Two power plugs, a button and an air-speed probe sit together in the flank of a drone's nose. The flank is a 1 mm formed shell, practically flat here over 120 x 80 mm, and too thin to hold them. Design what carries them behind it. Datum is the lower socket's centre, x aft and z up. Sockets are at (0, 0) and (0, 32). Each has a 26 x 13 mm mouth that comes through from inside, a 44 x 16 mm flange behind, and M3 threads at x ±18. The button, 8 mm in diameter, is at (38, 16) and has its own nut. The probe's stem, 6 mm, is at (-36, 38), and has a 12 mm collar that seats from outside. The shell already has larger openings over all of these. Users pull the plugs by hand after each flight; allow 50 N. Yearly need: 120.

The shell needs a stiff backing that spreads hand loads over a larger area. A flat piece of 3 mm plywood does that, is light and glues well to the shell's inner face. Laser cutting makes all the openings in one pass, so the devices line up with each other.

The panel is 100 x 64 mm with 6 mm corners, from x -48 to 52 and z -16 to 48. That leaves at least 6.9 mm of wood outside every opening. The socket mouths get 26.25 x 13.25 mm, with 18.7 mm of wood between them. The sockets' flanges bear on the panel from inside, and M3 screws pass through 3.2 mm holes from outside, so a socket can be changed without touching the glue. Button and probe have holes only 0.1 mm larger than themselves, which centres them. In 3 mm of wood that play alone would still let them tilt by about 2°; the button's nut, drawn up against the panel, and the probe's collar, pressed onto it and glued, keep them square to the flank.

The model, in CadQuery:

```python
"""Arming panel, drawn flat: X aft, Y up the flank. The lower socket's centre is at (290, 92)."""

import cadquery as cq

BOND = 0.1  # play of the button and the probe in their holes
SLOT = 0.25  # play of a socket's mouth in its opening
PLY = 3
PITOT_AT = (254, 130)
ARMING = (26, 13)
ARMING_X = 290
ARMING_Z = (92, 124)
ARMING_SCREW = 18
ARMING_PANEL = (242, 342, 76, 140)
SAFETY_AT, SAFETY_D = (328, 108), 8


def holes(points, d):
    return cq.Workplane("XY").pushPoints(points).circle(d / 2).extrude(PLY, both=True)


def slots(points, long, wide):
    return cq.Workplane("XY").pushPoints(points).rect(long + SLOT, wide + SLOT).extrude(PLY, both=True)


x0, x1, z0, z1 = ARMING_PANEL
result = (
    cq.Workplane("XY")
    .box(x1 - x0, z1 - z0, PLY)
    .edges("|Z")
    .fillet(6)
    .translate(((x0 + x1) / 2, (z0 + z1) / 2, 0))
    .cut(slots([(ARMING_X, z) for z in ARMING_Z], *ARMING))
    .cut(holes([(ARMING_X + u * ARMING_SCREW, z) for z in ARMING_Z for u in (-1, 1)], 3.2))
    .cut(holes([SAFETY_AT], SAFETY_D + BOND))
    .cut(holes([PITOT_AT], 6 + BOND))
)
```
